A 10-litre pesticide tank that hangs between a drone's legs. Origin level with its top, midway between the four legs; y rearward, z up, mm.

- Legs: inner faces at x = ±134 level with the top, spreading downward at 20 degrees.
- Leg brackets: M5 inserts, 12 x 15 with an 18 x 1 head, at (±129.8, 81.2, -27) and (±131.3, -49.5, -31.1), facing outward and 20 degrees up.
- M4 inserts, 8 x 8: battery tray (±28, -135) and (±28, 48) at z = -11; strap (±101, -88) at z = 0; pump (±28, -140) and (±28, -116) at z = -102, facing down.
- Tray: 138 wide, rear end at y = 65; in front a flat tab, 52 wide, runs out past the tank to y = -171.
- Weld-on filler neck: 53.8 spigot, 68 flange, y = 195, z = -3. Outlet: 17.8 spigot, 34 flange, y = 40, at the lowest point.

It carries 4.6 kg of battery and pump, at 3 g. It must drain fully and never leak at a fastening. 400 yearly.

HDPE stands up to the chemicals, and 400 a year suits rotomoulding, whose tools are cheap and which makes hollow bosses in one piece. The wall is 3 mm.

The mould parts at the waist, 61 mm down, where the tank is 274 mm wide. Sides lean 2 degrees for release. The shoulders lie square to the leg brackets, so their four pins are drawn out before the mould opens.

Every insert has a blind pocket with wall all round, so no fastening reaches the liquid. Pockets are 0.4 mm narrower than the inserts, 7.6 and 11.6 mm, so that plastic melts into the knurls. They are also deeper, 11 and 16 mm, to leave room for the melt.

The top has an 11 mm recess, 150 mm wide and open in front, for the tray. The sump's floor falls 10 degrees from both ends to a flat at the outlet, 151 mm down. Over the pump the tank's floor is level, so full draining is to be tested. Flat seats carry both weld flanges. I estimate 10.0 L when level, to be checked on the first moulding.

The model, in build123d:

```python
"""Tank. Rotomoulded at this yearly number, with a blind boss round every insert and flat seats for the spin-welded neck and spout."""

import functools
import math
from collections import defaultdict
from build123d import *

ARM_Z = 434
PLATE_T = 3
PLATE_GAP = 38
DECK_Z = ARM_Z - PLATE_GAP / 2  # top of the drone's lower frame plate, above the ground
LEG_SPLAY = 20
LEG_RAKE = 8
LEG_TOP_Y = 50
SKID_X = 260
SKID_Z = 12
LEG_TOP_Z = DECK_Z - PLATE_T
BRACKET_AT = 110
BRACKET_REACH = 21.5
BRACKET_BOLT_Y = 16
TANK_Z, TANK_WALL, TANK_EDGE_R = 331, 3, 8
TANK_HALF_X, TANK_WAIST_Z, TANK_DEPTH, TANK_FRONT_Y, TANK_FRONT_HALF_X, TANK_CORNER_Y = 137, -61, 145, -162, 81, -108
TANK_REAR_Y, TANK_REAR_HALF_X, TANK_REAR_CORNER_Y, TANK_SLOPE_Y, TANK_SLOPE = 295, 92, 180, 92, 9
SUMP_HALF_X, SUMP_Y = 52, (-14, 235)
WELL_Y, WELL_SLOPE = (18, 62), 10  # the floor falls from both ends to the spout's seat
WELL_DEPTH = TANK_DEPTH + (WELL_Y[0] - SUMP_Y[0]) * math.tan(math.radians(WELL_SLOPE))
RECESS_HALF_X, RECESS_DEPTH, RECESS_END_Y = 75, 11, 76
PUMP_PAD_HALF_X, PUMP_PAD_Z = 50, -102
NECK_Y, NECK_SEAT_Z, NECK_SEAT_D, NECK_HOLE = 195, -3, 76, 54
SPOUT_Y = 40
SPOUT_HOLE = 18
INSERT_D = 8
POCKET_DEPTH = 11
TANK_NUT_D = 12
TANK_NUT_L = 15
TANK_NUT_HEAD_T = 1
KNURL_TIGHT, MELT_ROOM = 0.4, 1  # a heat-set insert's pocket is narrower than its knurl, and deeper than its body
POCKET_D, NUT_POCKET_D, NUT_POCKET_DEPTH = INSERT_D - KNURL_TIGHT, TANK_NUT_D - KNURL_TIGHT, TANK_NUT_L + MELT_ROOM
TRAY_HOLES, TRAY_SLOTS = ([(x, y) for x in (-28, 28)] for y in (-135, 48))
TRAY_SCREWS = TRAY_HOLES + TRAY_SLOTS
PUMP_SCREWS = [(x, y) for x in (-28, 28) for y in (-140, -116)]
STRAP_X = 101
STRAP_Y = -88
STRAP_SCREWS = [(-STRAP_X, STRAP_Y), (STRAP_X, STRAP_Y)]
DOWN = (Align.CENTER, Align.CENTER, Align.MAX)


def sin(degrees):
    return math.sin(math.radians(degrees))


def cos(degrees):
    return math.cos(math.radians(degrees))


def tan(degrees):
    return math.tan(math.radians(degrees))


def leg_x(z):
    """How far the plane of a pair of legs stands out at height z."""
    return SKID_X - (z - SKID_Z) * tan(LEG_SPLAY)


def leg_plane(side, end):
    """At a leg's top: z runs down the leg, x outward, square to the pair of legs."""
    down = Vector(side * sin(LEG_SPLAY), 0, -cos(LEG_SPLAY)) * cos(LEG_RAKE) + Vector(0, end * sin(LEG_RAKE), 0)
    return Plane((side * leg_x(LEG_TOP_Z), end * LEG_TOP_Y, LEG_TOP_Z), (side * cos(LEG_SPLAY), 0, sin(LEG_SPLAY)), down)


def bracket_plane(side, end):
    """On a leg, with x outward and y toward the rear."""
    leg = leg_plane(side, end)
    return Plane(leg.from_local_coords((0, 0, BRACKET_AT)), leg.x_dir, leg.z_dir * -side)


def tank_nut_planes():
    """On the tank's shoulders, in the tank's coordinates, z pointing out."""
    brackets = [bracket_plane(side, end) for side in (-1, 1) for end in (-1, 1)]
    return [Plane(each.from_local_coords((-BRACKET_REACH - TANK_NUT_HEAD_T, BRACKET_BOLT_Y, 0)) - Vector(0, 0, TANK_Z), z_dir=each.x_dir) for each in brackets]


TANK_TOP_HALF_X = leg_x(TANK_Z) - (BRACKET_REACH + TANK_NUT_HEAD_T) / cos(LEG_SPLAY)


def faceted(facets, inset):
    """A convex block between facets (point, outward normal) and their mirror images in x, set in all round by inset."""
    with BuildPart() as block:
        Box(900, 900, 900)
        for (x, y, z), (u, v, w) in facets:
            for side in (1, -1) if u else (1,):
                split(bisect_by=Plane((side * x, y, z), z_dir=(side * u, v, w)).offset(-inset), keep=Keep.BOTTOM)
    return block.part


def rounded(facets, radius, inset):
    with BuildPart() as block:
        add(faceted(facets, inset))
        fillet(block.edges(), radius - inset)
    return block.part


def creases(part, hollow=True):
    """The edges where two faces meet at an inside corner, or else at an outside one."""
    normals = defaultdict(list)
    for face in part.faces():
        for edge in face.edges():
            normals[edge].append(face.normal_at(edge @ 0.5))
    sharp = [(edge, pair[0] - pair[1]) for edge, pair in normals.items() if len(pair) == 2 and pair[0].dot(pair[1]) < 0.95]
    return ShapeList(edge for edge, apart in sharp if part.solid().is_inside(edge @ 0.5 + apart.normalized() * 0.05) == hollow)


TANK_POCKETS = ([(x, y, -RECESS_DEPTH, 1) for x, y in TRAY_SCREWS] + [(x, y, 0, 1) for x, y in STRAP_SCREWS]
                + [(x, y, PUMP_PAD_Z, -1) for x, y in PUMP_SCREWS])  # mouth, and the way it looks


def tank_facets():
    lean, fall, waist = tan(2), TANK_DEPTH + TANK_WAIST_Z, TANK_WAIST_Z
    facets = [((0, 0, 0), (0, 0, 1)), ((0, 0, -WELL_DEPTH), (0, 0, -1)), ((TANK_TOP_HALF_X, 0, 0), (cos(LEG_SPLAY), 0, sin(LEG_SPLAY)))]
    facets += [((0, y, -WELL_DEPTH), (0, end * sin(WELL_SLOPE), -cos(WELL_SLOPE))) for y, end in zip(WELL_Y, (-1, 1))]
    rim = [(0, TANK_FRONT_Y), (TANK_FRONT_HALF_X, TANK_FRONT_Y), (TANK_HALF_X, TANK_CORNER_Y), (TANK_HALF_X, TANK_REAR_CORNER_Y),
           (TANK_REAR_HALF_X, TANK_REAR_Y), (0, TANK_REAR_Y)]
    sump = [(0, SUMP_Y[0]), (SUMP_HALF_X - 12, SUMP_Y[0]), (SUMP_HALF_X, 0), (SUMP_HALF_X - 15, SUMP_Y[1]), (0, SUMP_Y[1])]
    for a, b, low in zip(rim, rim[1:], sump):
        out = Vector(b[1] - a[1], a[0] - b[0]).normalized()
        reach = out.dot(Vector(a) - Vector(low))
        facets += [((*a, waist), (round(out.X, 9), out.Y, lean)), ((*a, waist), (round(out.X, 9) * fall, out.Y * fall, -reach))]
    facets.append(((0, TANK_SLOPE_Y, 0), (0, sin(TANK_SLOPE), cos(TANK_SLOPE))))  # the top falls away to the filler
    return facets


@functools.cache
def tank_body(inset):
    """The tank as a solid, or with inset its room."""
    lean = tan(2)
    pad = (((0, 0, PUMP_PAD_Z), (0, 0, -1)), ((0, 0, TANK_WAIST_Z + 12), (0, 0, 1)), ((PUMP_PAD_HALF_X, 0, PUMP_PAD_Z), (1, 0, -lean)),
           ((0, TANK_FRONT_Y + 3, PUMP_PAD_Z), (0, -1, -lean)), ((0, -60, 0), (0, 1, 0)))
    recess = (((0, 0, -RECESS_DEPTH), (0, 0, -1)), ((0, 0, 20), (0, 0, 1)), ((RECESS_HALF_X, 0, -RECESS_DEPTH), (1, 0, -0.3)),
              ((0, RECESS_END_Y, -RECESS_DEPTH), (0, 1, -0.3)), ((0, TANK_FRONT_Y - 30, 0), (0, -1, 0)))
    with BuildPart() as body:
        add(faceted(tank_facets(), TANK_EDGE_R))
        offset(amount=TANK_EDGE_R - inset)
        add(rounded(pad, 6, inset))
        add(rounded(recess, 4, -inset), mode=Mode.SUBTRACT)
        fillet(creases(body.part), 3 + inset)
        fillet(creases(body.part, hollow=False), 5 - inset)
        with Locations((0, NECK_Y, NECK_SEAT_Z - inset)):
            Cone(NECK_SEAT_D / 2 - inset + 40 * lean, NECK_SEAT_D / 2 - inset, 40, align=DOWN)
        root, rim = body.edges().filter_by(lambda e: e.is_closed).sort_by(Axis.Z)
        fillet(root, 3 + inset)
        fillet(rim, 4 - inset)
        pockets = [(Location((x, y, z), (90 - 90 * way, 0, 0)), POCKET_D, POCKET_DEPTH) for x, y, z, way in TANK_POCKETS]
        for mouth, d, depth in pockets + [(plane.location, NUT_POCKET_D, NUT_POCKET_DEPTH) for plane in tank_nut_planes()]:
            with BuildPart(mode=Mode.PRIVATE) as pin:
                Cylinder(d / 2 + inset, depth + inset, align=DOWN)
                if inset:
                    fillet(pin.edges().group_by(Axis.Z)[0], inset)
            with Locations(mouth):
                add(pin.part, mode=Mode.SUBTRACT)
    return body.part


with BuildPart() as tank:
    add(tank_body(0))
    add(tank_body(TANK_WALL), mode=Mode.SUBTRACT)
    with Locations((0, NECK_Y, NECK_SEAT_Z)):
        Cylinder(NECK_HOLE / 2, 10, mode=Mode.SUBTRACT)
    with Locations((0, SPOUT_Y, -WELL_DEPTH)):
        Cylinder(SPOUT_HOLE / 2, 10, mode=Mode.SUBTRACT)

result = tank.part
```
